Inside a push-and-turn knob's encoder, one small spring must give the click, return the shaft and close a contact.

- It lies loose in a round pocket 8.6 mm across. Its edge rests on one contact, the pocket's floor.
- The second contact is a central recess 6 mm across, 0.16 mm below that floor.
- A pin of 2 mm diameter on the shaft stands 0.41 mm above the floor at rest, and moves down 0.5 mm.
- The user should feel the snap at 3 to 6 N, of which friction in the shaft takes about 0.9 N.
- After the snap, enough force must remain to overcome that friction.
- The shaft may not rattle at rest.
- It conducts a signal current only.
- Need: 1,500 a year.

A shallow dome does all three jobs, since it snaps through and springs back. It is 301 spring strip, 0.07 mm thick, blanked and crowned in a press.

At 8.4 mm across it lies in the pocket with 0.1 mm all round. Its rise of 0.4 mm gives a radius of (4.2² + 0.4²) / 0.8 = 22.25 mm. Crown height and thickness make 0.47 mm against the pin's 0.41, so the dome is preloaded by 0.06 mm and the shaft cannot rattle.

Four round cuts leave a closed crown 6 mm across on four legs. A shallow-shell estimate for that crown is 1.18 x E t³ / R = 1.18 x 193,000 x 0.07³ / 22.25 = 3.5 N. With friction the finger gives 4.4 N. Both that and the return force are still to be tested.

Even turned right over, the strip strains only 0.07 / 22.25 = 0.3%.

CAD program (build123d, mm):

```python
"""Snap dome."""

from build123d import *

DOME_D = 8.4
DOME_CROWN = 6
DOME_CUT_R = 5
DOME_T = 0.07
DOME_RISE = 0.4
low = 0
high = DOME_T

radius = (DOME_D**2 / 4 + DOME_RISE**2) / (2 * DOME_RISE)
with BuildPart() as form:
    with BuildSketch(Plane.XZ):
        with BuildLine():
            under = RadiusArc((0, DOME_RISE + low), (DOME_D / 2, low), radius)
            over = RadiusArc((0, DOME_RISE + high), (DOME_D / 2, high), radius)
            for end in (0, 1):
                Line(under @ end, over @ end)
        make_face()
    revolve()
    with PolarLocations(DOME_CROWN / 2 + DOME_CUT_R, 4, 45):  # four legs are left
        Hole(DOME_CUT_R)

result = form.part
```
